- Closes the underside of a toy quadcopter's middle, houses its cell and carries the battery door.
- Datum: x left, y aft, z up from the floor, origin between the rotors.
- Airframe bosses, 3 across with 1.1 holes, face down at (±6.3, −28.2, 42.5), (±25, 0, 30.8) and (0, 62.6, 32).
- Four ring walls, outer radius 39.2, about (±48.5, ±43). They reach down to z 27 at the inboard struts.
- Airframe bulkheads meet this part and shut the board in. The rear one, at y 58.5, is also the cell's stop, and two ribs at x ±4.5, 1 above the cell, keep its tail down. The side ones, at x ±29.15, end at z 30.2, and the front one, over the bay's front end, at z 40.35.
- Circuit board: underside at z 41.8. Its plugs hang to z 33.8 outside x ±12.
- Cell: 16 wide, 52 long, 8 thick, 12.5 g, may swell 0.8. In place it fills y 6 to 58, z 29.4 to 37.4, held down by a foam pad 12 × 16 × 3.
- Its connector, 6.2 × 3.6, comes down from the board at (0, −20.4).
- Door: hooks in at the rear; an M2 insert, 3 × 3, takes its screw at (0, −27.8).
- A 300 g landing makes the cell pull with 37 N.
- The clockwise propellers, front left and rear right, bear pips 1.6 across; matching pips on this part's underside show where they go.
- 100,000 a year.

Between the rear ring walls there is only 18.6 mm, too narrow for a door beside a 16 mm cell. So the cell enters further forward and slides aft. The bay's mouth is 19.2 × 62 mm, and behind it a trough takes the cell's rear half. The trough's walls thin to about 0.75 mm at the waist, with 0.3 mm of play a side. That is the tightest spot of the part.

PP, injection moulded, suits the thin walls and the knocks. The bay's roof leaves 1.65 mm under the board. A frame 1 mm deep grips the foam pad and still stands 1 mm clear of the cell for swelling.

Hollow posts reach up to the five bosses, with the screws inside and a rim that centres each. A 1 mm sill at the bay's rear takes the door's hook. The hole for the door's insert is 2.7 mm wide, and the insert is set hot, so that it sinks 0.15 mm a side into the plastic. In a hole of 3.0 mm, as wide as the insert itself, it would find no plastic to grip and could drop out with the door. Two small fins beside the door's front end reach 2.8 mm below it and guard its corners from knocks.

The model, in CadQuery:

```python
"""Belly."""

import math
import cadquery as cq

WALL = 0.7
DRAFT = 1
SLIP = 0.1  # clearance a side between mouldings
LOW, HIGH = 20, 66  # levels below and above the whole part
ROTOR_X, ROTOR_Y, STRUT_ANGLE = 48.5, 43, 42.5
ROTORS = {"front left": (ROTOR_X, -ROTOR_Y, 180 - STRUT_ANGLE), "front right": (-ROTOR_X, -ROTOR_Y, STRUT_ANGLE),
          "rear right": (-ROTOR_X, ROTOR_Y, -STRUT_ANGLE), "rear left": (ROTOR_X, ROTOR_Y, STRUT_ANGLE - 180)}
ANTICLOCKWISE = ("front right", "rear left")  # the other two are their mirror images, so that the torques cancel
RING_R, RING_Z = 38.5, 33  # rotor opening, and the level at which it has that radius
HEM_Z = 30.3  # the airframe's lower edge beside the belly
LUG_Z = 27
PIP_D = 1.6
PIP_H = 0.25
SMALL_SCREW = (1.4, 4, 1.1)
BOSS_D = 3
POST_D = 4.8
CELL_W, CELL_L, CELL_T, CELL_FRONT, CELL_Z, CELL_PLAY = 16, 52, 8, 6, 29.4, 0.3  # 801650 pouch cell
CELL_END_PLAY, CELL_SWELL = 0.5, 1  # free at each end, and over the cell, which grows thicker with age
CELL_REAR, CELL_TOP = CELL_FRONT + CELL_L, CELL_Z + CELL_T
PAD_SIZE = (12, 16)
PAD_CORNER = 2
PAD_Y = 19
PAD_FRAME_H, PAD_SQUEEZE = 1, 0.5  # a frame under the bay's roof grips the pad, which presses the cell on to the door's rails
PAD_SET = PAD_FRAME_H + CELL_SWELL
BELLY_WALL, BAY_WALL = 0.75, 0.9  # its flats, and its upright walls
BELLY_HALF = 29.5
BELLY_Z = LUG_Z - BELLY_WALL
BAY_TOP = CELL_TOP + PAD_SET
ROOF_Z = BAY_TOP + BELLY_WALL
BAY_HALF, BAY_FRONT, BAY_REAR = 9.6, -32, 30
SILL_L, SILL_T = 3.3, 1
TROUGH_FRONT, TROUGH_H, TROUGH_END, TROUGH_LIP_H = BAY_REAR + SILL_L, 5, 66, 0.6  # the lip meets the rear bulkhead
UPSTAND_Z, UPSTAND_FIELD = 31.5, [(BAY_HALF + 0.3, 32.6), (BAY_HALF + 0.3, 27.5), (11.4, 27.5), (13.5, 23.2), (17, 23.2), (17, 32.6)]  # it laps the ring walls beside the bay
SKID_FROM, SKID_HEADING, SKID = (17.4, -19), -122, [(0, 23.6), (2.6, 22.7), (5.2, 22.7), (8, 24.2), (10.4, BELLY_Z)]  # along it, z
BELLY_PIP = (17, 13.5)
HALF_BELLY_SCREWS = [(6.3, -28.2, BAY_TOP, 42.5), (25, 0, BELLY_Z, 30.8), (0, 62.6, CELL_Z - BELLY_WALL, 32)]
BELLY_SCREWS = HALF_BELLY_SCREWS + [(-x, *rest) for x, *rest in HALF_BELLY_SCREWS if x]
DOOR_SCREW_Y = -27.8
DOOR_BOSS_D = 5.6
DOOR_SEAT_Z = 27.1
DOOR_COLLAR_T = 1.2
INSERT_D, INSERT_L, INSERT_Z = 3, 3, DOOR_SEAT_Z + DOOR_COLLAR_T
INSERT_HOLE = INSERT_D - 0.3  # the insert is set hot, and melts its way in
CELL_PLUG = dict(pitch=2, size=(6.2, 3.6, 6.5), pin=0.7, proud=4.5, tail=0)  # BT2.0 battery connector, its round pins drawn square
PIGTAIL_AT = (0, -20.4)


def lean(height, angle=DRAFT):
    return height * math.tan(math.radians(angle))


def inset(points, by):
    """The polygon moved inward by one distance, or by one for each edge."""
    ring = [cq.Vector(p) for p in points]
    edges = list(zip(ring, ring[1:] + ring[:1]))
    hand = math.copysign(1, sum(a.cross(b).z for a, b in edges))
    normals = [cq.Vector(a.y - b.y, b.x - a.x, 0).normalized() * hand for a, b in edges]
    by = by if isinstance(by, list) else [by] * len(ring)
    moved = []
    for k, p in enumerate(ring):
        m, n = normals[k - 1], normals[k]
        det = m.cross(n).z
        if abs(det) < 1e-6:
            shift = n * by[k]
        else:
            shift = cq.Vector(by[k - 1] * n.y - by[k] * m.y, by[k] * m.x - by[k - 1] * n.x, 0) * (1 / det)
        moved.append((p.x + shift.x, p.y + shift.y))
    return moved


def both_sides(half):
    """A polygon that starts and ends on the centre line, with its mirror image."""
    whole = half + [(-x, y) for x, y in half[-2:0:-1]]
    return [p for k, p in enumerate(whole) if p[0] or p[1] != whole[k - 1][1]]  # no corner in the middle of a straight edge


def rectangle(x, y, width, length):
    return [(x + a * width / 2, y + b * length / 2) for a, b in ((-1, -1), (1, -1), (1, 1), (-1, 1))]


def prism(points, z0=LOW, z1=HIGH, draft=0, level=38):
    """An upright prism that has the given outline at level, and narrows upward by the draft (one, or one for each edge)."""
    drafts = draft if isinstance(draft, list) else [draft] * len(points)
    if not any(drafts):
        return cq.Workplane("XY", origin=(0, 0, z0)).polyline(points).close().extrude(z1 - z0)
    wires = [cq.Wire.makePolygon([(*p, z) for p in inset(points, [lean(z - level, a) for a in drafts])], close=True) for z in (z0, z1)]
    return cq.Workplane(obj=cq.Solid.makeLoft(wires, True))


def turned(profile, x=0, y=0):
    """A polygon in r and z, revolved about the upright through x, y."""
    return cq.Workplane("XZ", origin=(x, y, 0)).polyline(profile).close().revolve(360, (0, 0, 0), (0, 1, 0))


def cone(x, y, d0, z0, d1, z1):
    return turned([(0, z0), (d0 / 2, z0), (d1 / 2, z1), (0, z1)], x, y)


def opening(grow, z0=10, z1=70):
    """A rotor opening about the origin; it widens upward."""
    return cone(0, 0, 2 * (RING_R + grow + lean(z0 - RING_Z)), z0, 2 * (RING_R + grow + lean(z1 - RING_Z)), z1)


def span(half, y0, y1):
    """A rectangle about the centre line."""
    return rectangle(0, (y0 + y1) / 2, 2 * half, y1 - y0)


def bay(depth):
    """The battery bay from outside (0) or the room in it (1); it is open downward."""
    wall, roof = BAY_WALL * (1 - depth), BELLY_WALL * (1 - depth)
    return prism(span(BAY_HALF + wall, BAY_FRONT - wall, BAY_REAR), BELLY_Z, BAY_TOP + roof, [DRAFT, DRAFT, 3 * DRAFT, DRAFT], BELLY_Z)


def trough_room():
    """The room over the sill, which funnels the cell into its trough, and the trough itself; both are open upward."""
    funnel = [(0, BAY_REAR - 2), (BAY_HALF - 0.4, BAY_REAR - 2), (BAY_HALF - 0.4, BAY_REAR), (CELL_W / 2 + CELL_PLAY, TROUGH_FRONT), (0, TROUGH_FRONT)]
    return [prism(both_sides(funnel), BELLY_Z + SILL_T, HIGH, -DRAFT, CELL_Z), prism(span(CELL_W / 2 + CELL_PLAY, BAY_REAR, TROUGH_END), CELL_Z, HIGH, -DRAFT, CELL_Z)]


def post(x, y, base, z, depth):
    """A hollow post that reaches up to a boss of the airframe; its screw lies inside."""
    d = POST_D - 2 * WALL * depth
    return cone(x, y, d + 2 * lean(z - base + depth), base - depth, d, z - WALL * depth)


def ring_walls():
    """The rotor openings with their walls and some play."""
    ring = opening(WALL + 1.5 * SLIP).val()
    return cq.Workplane("XY").pushPoints([(x, y) for x, y, _ in ROTORS.values()]).eachpoint(lambda loc: ring.moved(loc))


def skid():
    """A fin that guards the door's front corner."""
    blade = (
        cq.Workplane("XZ")
        .polyline([(0, BELLY_Z), *SKID])
        .close()
        .extrude(1, both=True)
        .intersect(prism(rectangle(10, 0, 20, WALL + 0.1), LOW, BELLY_Z, -DRAFT, BELLY_Z))
    )
    return blade.rotate((0, 0, 0), (0, 0, 1), SKID_HEADING).translate((*SKID_FROM, 0))


def make_belly():
    size, inner, (wide, deep, _) = SMALL_SCREW[0], CELL_W / 2 + CELL_PLAY, CELL_PLUG["size"]
    belly = (
        cq.Workplane("XY", origin=(0, 0, BELLY_Z))
        .polyline(span(BELLY_HALF, BAY_FRONT - BAY_WALL, TROUGH_FRONT + BAY_WALL))
        .close()
        .extrude(BELLY_WALL)
    )
    belly = belly.cut(
        cq.Workplane("XY", origin=(0, 0, BELLY_Z - 1))
        .rarray(2 * ROTOR_X, 2 * ROTOR_Y, 2, 2)
        .circle(RING_R)
        .extrude(BELLY_WALL + 2)
    )

    # trough for the cell's tail, and upstands that close the gaps under the airframe
    walls = [prism(span(BAY_HALF + WALL - 0.1, BAY_REAR - 1, TROUGH_FRONT + BAY_WALL), BELLY_Z, CELL_Z + TROUGH_H, [0, DRAFT, 0, DRAFT], BELLY_Z),
             prism(both_sides([(0, TROUGH_FRONT), (13, TROUGH_FRONT), (13, CELL_REAR + 1), (3, TROUGH_END), (0, TROUGH_END)]), CELL_Z - BELLY_WALL, CELL_Z),
             prism(span(inner + BAY_WALL + 0.1, TROUGH_FRONT, CELL_REAR - 0.5), CELL_Z, CELL_Z + TROUGH_H, DRAFT, CELL_Z),
             *(prism([(a * x, b * y) for x, y in UPSTAND_FIELD], LUG_Z, UPSTAND_Z, DRAFT, LUG_Z) for a in (-1, 1) for b in (-1, 1)),
             *(prism(rectangle(a * (BELLY_HALF - WALL / 2 - 0.1), 0, WALL + 0.1, 22), LUG_Z, HEM_Z - 2 * SLIP, DRAFT / 2, LUG_Z) for a in (-1, 1))]
    rings = ring_walls()
    for wall in walls:
        belly = belly.union(wall.cut(rings))
    for room in trough_room():
        belly = belly.cut(room)
    belly = belly.union(prism(span(inner + BAY_WALL, CELL_REAR + CELL_END_PLAY, CELL_REAR + CELL_END_PLAY + WALL), CELL_Z, CELL_Z + TROUGH_LIP_H, DRAFT, CELL_Z))
    belly = belly.union(bay(0)).union(skid()).union(skid().mirror("YZ")).cut(bay(1))

    frame, pad = (
        cq.Workplane("XY", origin=(0, PAD_Y, BAY_TOP - PAD_FRAME_H))
        .rect(*(side - PAD_SQUEEZE + 2 * grow for side in PAD_SIZE))
        .extrude(PAD_FRAME_H)
        .edges("|Z")
        .fillet(PAD_CORNER - PAD_SQUEEZE / 2 + grow)
        for grow in (BAY_WALL, 0)
    )
    belly = belly.union(frame.cut(pad))

    # window through which the cell's socket passes, and boss for the insert
    belly = belly.cut(cq.Workplane("XY", origin=(*PIGTAIL_AT, BAY_TOP)).box(wide + 1.2, deep + 1.2, BELLY_WALL, centered=(True, True, False)))
    belly = belly.union(cone(0, DOOR_SCREW_Y, DOOR_BOSS_D - 0.2, INSERT_Z, DOOR_BOSS_D, BAY_TOP))
    belly = belly.cut(turned([(0, INSERT_Z), (INSERT_HOLE / 2, INSERT_Z), (INSERT_HOLE / 2, INSERT_Z + INSERT_L + 1), (DOOR_BOSS_D / 2 - 1, INSERT_Z + INSERT_L + 1),
                              (DOOR_BOSS_D / 2 - 0.8, ROOF_Z), (0, ROOF_Z)], 0, DOOR_SCREW_Y))

    # posts to the airframe, each with a rim that centres it on its boss
    for x, y, base, z in BELLY_SCREWS:
        belly = (
            belly.union(post(x, y, base, z + WALL, 0))
            .cut(post(x, y, base, z, 1))
            .cut(cone(x, y, BOSS_D + 2 * SLIP, z, BOSS_D + 4 * SLIP, z + WALL))
            .cut(cone(x, y, size + 0.2, base, size + 0.2, z))
        )

    pips = [(math.copysign(BELLY_PIP[0], x), math.copysign(BELLY_PIP[1], y)) for name, (x, y, _) in ROTORS.items() if name not in ANTICLOCKWISE]
    return belly.union(cq.Workplane("XY", origin=(0, 0, BELLY_Z - PIP_H)).pushPoints(pips).circle(PIP_D / 2).extrude(PIP_H))


result = make_belly()
```
